A laser scanner on a robot's front deck needs a roof against knocks and hands. Its round window, 56 mm across, rises 48 mm above the scanner's shoulder and looks out over 270°, so only the rear 90° may be blocked. The back of the scanner's body is a flat face 44 mm behind the window's axis, with two M4 threads 28 mm apart and 22 mm below the shoulder. The face ends 10 mm below the shoulder. The robot's load plate passes 89 mm above the shoulder, and someone may lean on the roof's front edge with 150 N.

Only the rear may be blocked, so the roof hangs from a single leg behind the window. The leg is 47 mm wide; seen from the axis it hides 28° to each side, inside the 45° allowed.

Roof and leg are one piece of sheet with one bend. A 90 mm disc overhangs the 56 mm window by 17 mm at the front and sides. Its underside clears the window by 6 mm, and its top is 57 mm above the shoulder, 32 mm below the load plate.

The bend is the weak point. A hand at the front edge gives 150 N x 90 mm = 13.5 N m on a section of 47 x 3 mm, which is 190 MPa. Mild deep-drawing sheet can yield from about 140 MPa, so I use S355. The inner bend radius is 3 mm, equal to the thickness.

The 6 mm gap over the window is there for that hand. The 65 mm of leg above the scanner's flat face tilts by 13 500 N mm x 65 mm / (210 000 MPa x 106 mm⁴) = 0.039 rad, which lowers the roof by 2.9 mm at the window's front edge, 73 mm ahead of the leg; the disc's own bending adds about 0.7 mm. The roof sinks 3.6 mm in all and stays 2.4 mm clear of the window. With a leg 4 mm shorter the gap would be 2 mm, and the roof would sink 3.4 mm and press on the window.

Two 4.5 mm holes near the leg's foot take the M4 screws from behind.

CAD program (CadQuery, mm):

```python
"""Lidar cap. The window's axis is z and the front is -y; z = 0 is the floor, 152 mm below the scanner's shoulder."""

import cadquery as cq

CLEAR = {3: 3.4, 4: 4.5, 5: 5.5, 6: 6.6, 8: 9}
THIN, SHEET, THICK, HEAVY = 1.5, 2, 3, 5  # sheet gauges; the heavy one takes an M5 thread
BEND_R = {THIN: 2, SHEET: 2, THICK: 3, HEAVY: 8}
CAP_D, CAP_Z, CAP_TAB_W, CAP_BACK, CAP_FOOT_Z, CAP_SCREWS = 90, 209, 47, 47, 120, (14, 130)  # 6 mm over the window: a hand bends the roof down
SIDES = (1, -1)

# the bend's centre
y, z = CAP_BACK - THICK - BEND_R[THICK], CAP_Z - THICK - BEND_R[THICK]

tab = (
    cq.Workplane("YZ")
    .moveTo(0, CAP_Z)
    .lineTo(y, CAP_Z)
    .radiusArc((CAP_BACK, z), BEND_R[THICK] + THICK)
    .lineTo(CAP_BACK, CAP_FOOT_Z)
    .lineTo(CAP_BACK - THICK, CAP_FOOT_Z)
    .lineTo(CAP_BACK - THICK, z)
    .radiusArc((y, CAP_Z - THICK), -BEND_R[THICK])
    .lineTo(0, CAP_Z - THICK)
    .close()
    .extrude(CAP_TAB_W / 2, both=True)
)

# the round roof stops where the bend starts
chord = ((CAP_D / 2) ** 2 - y**2) ** 0.5
roof = (
    cq.Workplane("XY", origin=(0, 0, CAP_Z))
    .moveTo(-chord, y)
    .threePointArc((0, -CAP_D / 2), (chord, y))
    .close()
    .extrude(-THICK)
)

screws = (
    cq.Workplane("XZ", origin=(0, CAP_BACK, 0))
    .pushPoints([(s * CAP_SCREWS[0], CAP_SCREWS[1]) for s in SIDES])
    .circle(CLEAR[4] / 2)
    .extrude(THICK)
)

result = tab.union(roof).cut(screws)
```
